- The job: close the top of a ball-shaped guard round a 200 g indoor quadcopter, let air in, and carry its team lights.
- Heights count from the seam plane, radii from the ball's axis.
- Below it, the lower half has twelve pins, 1.5 mm thick and 2.9 long, at radius 99.3, every 22.5° between the screws.
- Four M2 screws come up at radius 99.3, at 45, 135, 225 and 315°, into lock nuts 4 mm across flats, and clamp the airframe's feet.
- A light strip, 1.8 x 1.1 mm, runs right round near the seam; its three-core lead arrives from inside at 301°.
- The pilot changes a pack of 60 x 30 x 17 mm by hand from above, without tools.
- Rotor tips sweep to radius 85.8 near the seam.
- The closed ball passes a 220 mm ring.
- It meets walls, other balls and 1 m falls, about 196 N.
- Yearly need: 5,000.

Hand access decides the top. A flat pack is 67 mm across its corners, so I leave a round opening of 93.6 mm, which gives 13 mm at each corner and more along the sides. The opening cuts away the lattice's polar pentagon. A ring 2.9 mm wide closes the cut ends, and five extra spokes brace it.

The rest is a polycarbonate lattice on a 190 mm sphere, 2.2 mm thick, moulded along the axis. Polycarbonate is tough, and can be tinted and still pass light.

The strip lies in a channel 1.5 mm wide and 2 deep in the flange's underside, with a 4.5 mm notch for its lead. Ten flared rib feet bridge the channel to the outer wall. Collars 1 mm high keep the lock nuts from turning, so the screws can be driven from below with one tool. The pin holes are 1.8 mm, which leaves 0.3 mm of play.

The part in build123d (millimetres):

```python
"""Upper cage."""

import functools
import math
from build123d import *

LOW = (Align.CENTER, Align.CENTER, Align.MIN)
M2_CLEAR = 2.2
NUT_AF = 4
BALL_R = 95
RIB_T = 2.2
RIB_EDGE = 0.55
RIB_W, LEVEL_RIB_W, POLE_RIB_W, SPOKE_W = 3.2, 2.6, 2.6, 2.3
SECTORS = 5
SECTOR = 360 / SECTORS
POLE, TIP, SHOULDER, FOOT, ROOT = (0, 69.9), (0, 46.6), (22.4, 31), (11.8, 9.9), (SECTOR / 4, 0)
WINDOW_R, BELT_R, SPOKE_R, ROOT_R = 8, 5, 3.5, 3
BELT_FLAT, PENTAGON_FLAT = 5.4, 3.8  # windows end in upright flats this far from a corner, so that the mould opens along the polar axis
RING_R, RING_W, RING_H, RING_Z, RING_LAT = 46.8, 2.9, 2.1, 80.8, 59
PIP_D, PIP_H = 2.4, 1.8
FLANGE_IN, FLANGE_R, FLANGE_H = 94.8, 100, 3
CHANNEL_IN, CHANNEL_OUT, CHANNEL_H = 95.8, 97.3, 2  # takes the light strip in the upper half, and cores the lower
HAUNCH_R, HAUNCH_Z, HAUNCH_SAG = 98.3, 7.5, 0.5  # each rib flares into the flange, and spreads over the channel to its outer wall
HAUNCH_FRONT, HAUNCH_BACK, HAUNCH_TOP_W, FLARE_R, FLARE_SAG = 5, 3.7, 0.4, 2, 0.8
BOLT_R = 99.3
LUG_R, LUG_BLEND, COLLAR_D, COLLAR_H = 4.9, 8, 7, 1
BOSS_D = 3.8
PIN_HOLE = 1.8
NOTCH_ANGLE, NOTCH_W = 301, 4.5  # lets the strip's lead in
ARMS = (45, 135, 225, 315)
BOSSES = [arm + 22.5 * k for arm in ARMS for k in (1, 2, 3)]
PLAY = 0.1
DRAFT = 1


def polar(r, angle, z=0):
    return Vector(r * math.cos(math.radians(angle)), r * math.sin(math.radians(angle)), z)


def ray(lon, lat):
    return polar(math.cos(math.radians(lat)), lon, math.sin(math.radians(lat)))


def across(corner, lon=0):
    """The corner's mirror image in the meridian at lon."""
    return 2 * lon - corner[0], corner[1]


def window_sides(kind):
    """The sides of a window, in turn: (from, to, half of the rib's width, radius of the corner that follows)."""
    rib, level, pole, mid = RIB_W / 2, LEVEL_RIB_W / 2, POLE_RIB_W / 2, SECTOR / 2
    near = across
    far = functools.partial(across, lon=mid)
    upright, beside = (FOOT[0], 0), (SHOULDER[0], 0)
    if kind == "pentagon":
        return [(TIP, SHOULDER, rib, SPOKE_R), (SHOULDER, beside, PENTAGON_FLAT, SPOKE_R), (SHOULDER, FOOT, rib, WINDOW_R), (FOOT, near(FOOT), level, WINDOW_R),
                (near(FOOT), near(SHOULDER), rib, SPOKE_R), (near(beside), near(SHOULDER), PENTAGON_FLAT, SPOKE_R), (near(SHOULDER), TIP, rib, WINDOW_R)]
    if kind == "slot":
        return [(near(FOOT), FOOT, level, WINDOW_R), (FOOT, ROOT, rib, ROOT_R), ((mid, -1), (-mid, -1), 0, ROOT_R), (near(ROOT), near(FOOT), rib, WINDOW_R)]
    if kind == "belt":
        return [(SHOULDER, far(SHOULDER), level, WINDOW_R), (far(SHOULDER), far(FOOT), rib, WINDOW_R), (far(FOOT), far(upright), BELT_FLAT, BELT_R),
                (far(FOOT), far(ROOT), rib, WINDOW_R), ((SECTOR, -0.5), (0, -0.5), 0, WINDOW_R), (ROOT, FOOT, rib, BELT_R),
                (upright, FOOT, BELT_FLAT, WINDOW_R), (FOOT, SHOULDER, rib, WINDOW_R)]
    if kind == "hexagon":
        return [(POLE, far(POLE), pole, WINDOW_R), (far(POLE), far(TIP), pole, WINDOW_R), (far(TIP), far(SHOULDER), rib, WINDOW_R),
                (far(SHOULDER), SHOULDER, level, WINDOW_R), (SHOULDER, TIP, rib, WINDOW_R), (TIP, POLE, pole, WINDOW_R)]
    crown = [((0, RING_LAT), (mid, RING_LAT), 0, SPOKE_R), ((mid, RING_LAT), (mid, 0), SPOKE_W / 2, SPOKE_R), (far(SHOULDER), SHOULDER, level, WINDOW_R),
             (SHOULDER, TIP, rib, WINDOW_R), (TIP, POLE, pole, SPOKE_R)]
    return crown if kind == "crown" else [(near(a), near(b), half, radius) for a, b, half, radius in crown]


def window(sides):
    """What a window takes out of the ball: a round-cornered pyramid whose apex is the ball's centre."""
    ends = [(ray(*a), ray(*b), half) for a, b, half, _ in sides]
    axis = sum((a + b for a, b, _ in ends), Vector()).normalized()
    walls = [a.cross(b).normalized() * math.copysign(1, a.cross(b).dot(axis)) - (a + b).normalized() * (half / BALL_R) for a, b, half in ends]
    edges = [m.cross(n) for m, n in zip(walls, walls[1:] + walls[:1])]
    with BuildPart() as pyramid:
        for size in (0.7, 1.1):
            plane = Plane(axis * BALL_R * size, z_dir=axis)
            corners = [plane.to_local_coords(edge * (BALL_R * size / edge.dot(axis))) for edge in edges]
            with BuildSketch(plane) as outline:
                Polygon(*[(c.X, c.Y) for c in corners], align=None)
                for corner, side in zip(corners, sides):
                    fillet(outline.vertices().sort_by_distance(corner)[0], side[3] * size)
        loft(ruled=True)
    return pyramid.part


def lattice(kinds, top):
    """Half of the ball with these windows in each sector, from the seam to the height top."""
    pyramids = [window(window_sides(kind)) for kind in kinds]
    with BuildPart() as dome:
        Sphere(BALL_R, arc_size1=-6, align=None)
        Sphere(BALL_R - RIB_T, mode=Mode.SUBTRACT)
        with PolarLocations(0, SECTORS):
            add(pyramids, mode=Mode.SUBTRACT)
        walls = dome.faces().filter_by(GeomType.SPHERE, reverse=True).filter_by(lambda f: f.center().Z > -BALL_R / 12)
        fillet([e for e in walls.edges() if abs(e.start_point().length - e.end_point().length) < RIB_T / 2], RIB_EDGE)
        Box(3 * BALL_R, 3 * BALL_R, top, align=LOW, mode=Mode.INTERSECT)
    return dome.part


def haunch():
    """The foot of a rib that leaves the flange at +x and leans toward -y. Under the rib it stands all but upright, so that the mould opens."""
    inner, roof, wall = BALL_R - 2 * RIB_T, (CHANNEL_H + FLANGE_H) / 2, (FLANGE_IN + CHANNEL_IN) / 2
    crest = (math.sqrt((BALL_R - RIB_EDGE / 2) ** 2 - HAUNCH_Z**2), HAUNCH_Z)
    toe, knee = (-HAUNCH_BACK - FLARE_R, FLANGE_H), (-HAUNCH_BACK, FLANGE_H + FLARE_R)
    peak = -HAUNCH_BACK + (HAUNCH_Z - knee[1]) * math.tan(math.radians(2 * DRAFT))
    lean = FLANGE_H * math.tan(math.radians(3 * DRAFT))
    with BuildPart() as way_out:  # of the core, under the rib and through the flange's bore
        with BuildSketch(Plane.YZ):
            Polygon((0, 0), (-HAUNCH_BACK - PLAY, knee[1]), (2 * toe[0], knee[1]), (2 * toe[0], 0), align=None)
        extrude(amount=FLANGE_R)
        Cone(FLANGE_IN + lean, FLANGE_IN - lean, 2 * FLANGE_H, rotation=(0, 0, 180), align=LOW, mode=Mode.INTERSECT)
    with BuildPart() as foot:
        with BuildSketch(Plane.XZ.rotated((0, 0, -SECTOR / 8))):
            with BuildLine():
                Polyline(crest, (inner, HAUNCH_Z), (inner, 0), (wall, 0), (wall, roof), (HAUNCH_R, roof), (HAUNCH_R, FLANGE_H))
                SagittaArc((HAUNCH_R, FLANGE_H), crest, HAUNCH_SAG)
            make_face()
        revolve(axis=Axis.Z, revolution_arc=SECTOR / 4)
        with BuildSketch(Plane.YZ):
            with BuildLine():
                Polyline(toe, (toe[0], 0), (HAUNCH_FRONT, 0), (HAUNCH_FRONT, FLANGE_H))
                SagittaArc((HAUNCH_FRONT, FLANGE_H), (peak + HAUNCH_TOP_W, HAUNCH_Z), FLARE_SAG)
                Polyline((peak + HAUNCH_TOP_W, HAUNCH_Z), (peak, HAUNCH_Z), knee)
                SagittaArc(knee, toe, FLARE_R / 4)
            make_face()
        extrude(amount=FLANGE_R, mode=Mode.INTERSECT)
        add(way_out.part, mode=Mode.SUBTRACT)
        with BuildSketch():
            Polygon((inner, -RIB_W), (FLANGE_IN, HAUNCH_FRONT), (inner, 2 * HAUNCH_FRONT), align=None)
        extrude(amount=HAUNCH_Z, taper=-2 * DRAFT, mode=Mode.SUBTRACT)
        Sphere(BALL_R - RIB_T + PLAY, rotation=(0, 0, 180), mode=Mode.SUBTRACT)
    return foot.part


def flange(turn=0):
    """The hollow flange of either half, with four lugs, twelve pin bosses and the feet of ten ribs. turn: the longitude of a pentagon."""
    foot = haunch()
    with BuildPart() as rim:
        with BuildSketch() as outline:
            Circle(FLANGE_R)
            with PolarLocations(BOLT_R, len(ARMS), ARMS[0]):
                Circle(LUG_R)
            fillet(outline.vertices().filter_by(lambda v: abs(abs(v.X) - abs(v.Y)) < 2 * LUG_R and abs(Vector(v).length - FLANGE_R) < 0.01), LUG_BLEND)
            Circle(FLANGE_IN, mode=Mode.SUBTRACT)
        extrude(amount=FLANGE_H)
        fillet(rim.faces().sort_by(Axis.Z)[-1].outer_wire().edges(), RIB_EDGE)
        with BuildSketch():
            with Locations([polar(BOLT_R, angle) for angle in BOSSES]):
                Circle(BOSS_D / 2)
        extrude(amount=FLANGE_H)
        with BuildSketch():
            Circle(CHANNEL_OUT)
            Circle(CHANNEL_IN, mode=Mode.SUBTRACT)
        extrude(amount=CHANNEL_H, mode=Mode.SUBTRACT)
        with PolarLocations(0, SECTORS, turn):
            add(foot, rotation=(0, 0, ROOT[0]))
            add(foot.mirror(Plane.XZ), rotation=(0, 0, -ROOT[0]))
    return rim.part


@functools.cache
def make_upper_cage():
    ribs = lattice(("pentagon", "slot", "belt", "crown", "other crown"), RING_Z)
    rim = flange(SECTOR / 2)
    pip_r = RING_R + RING_W + PIP_D / 2
    with BuildPart() as cage:
        add(ribs, rotation=(0, 0, SECTOR / 2))
        Cylinder(RING_R + RING_W / 3, BALL_R, align=LOW, mode=Mode.SUBTRACT)
        with BuildSketch(Plane.XZ) as ring:
            with Locations((RING_R, RING_Z)):
                Rectangle(RING_W, RING_H, align=(Align.MIN, Align.MAX))
            fillet(ring.vertices().filter_by(lambda v: v.X > RING_R + RING_W / 2), RIB_EDGE)
        revolve(axis=Axis.Z)
        with BuildSketch(Plane.XY.offset(math.sqrt((BALL_R - RIB_T) ** 2 - pip_r**2) - PIP_H * 0.7)):
            with PolarLocations(pip_r, SECTORS, SECTOR / 2):
                Circle(PIP_D / 2 - 0.3)
        extrude(amount=PIP_H + RIB_T / 4)
        add(rim)
        with BuildSketch(Plane.XY.offset(FLANGE_H)):  # collars that trap the nuts
            with PolarLocations(BOLT_R, len(ARMS), ARMS[0]):
                Circle(COLLAR_D / 2)
                RegularPolygon((NUT_AF + PLAY) / 2, 6, major_radius=False, mode=Mode.SUBTRACT)
        extrude(amount=COLLAR_H)
        with PolarLocations(BOLT_R, len(ARMS), ARMS[0]):
            Hole(M2_CLEAR / 2)
        with BuildSketch():
            with Locations([polar(BOLT_R, angle) for angle in BOSSES]):
                Circle(PIN_HOLE / 2)
        extrude(amount=FLANGE_H, mode=Mode.SUBTRACT)
        with Locations(Location(polar(FLANGE_IN, NOTCH_ANGLE), NOTCH_ANGLE)):
            Box(2 * (CHANNEL_IN - FLANGE_IN) + CHANNEL_H / 2, NOTCH_W, CHANNEL_H, align=LOW, mode=Mode.SUBTRACT)
    return cage.part


result = make_upper_cage()
```
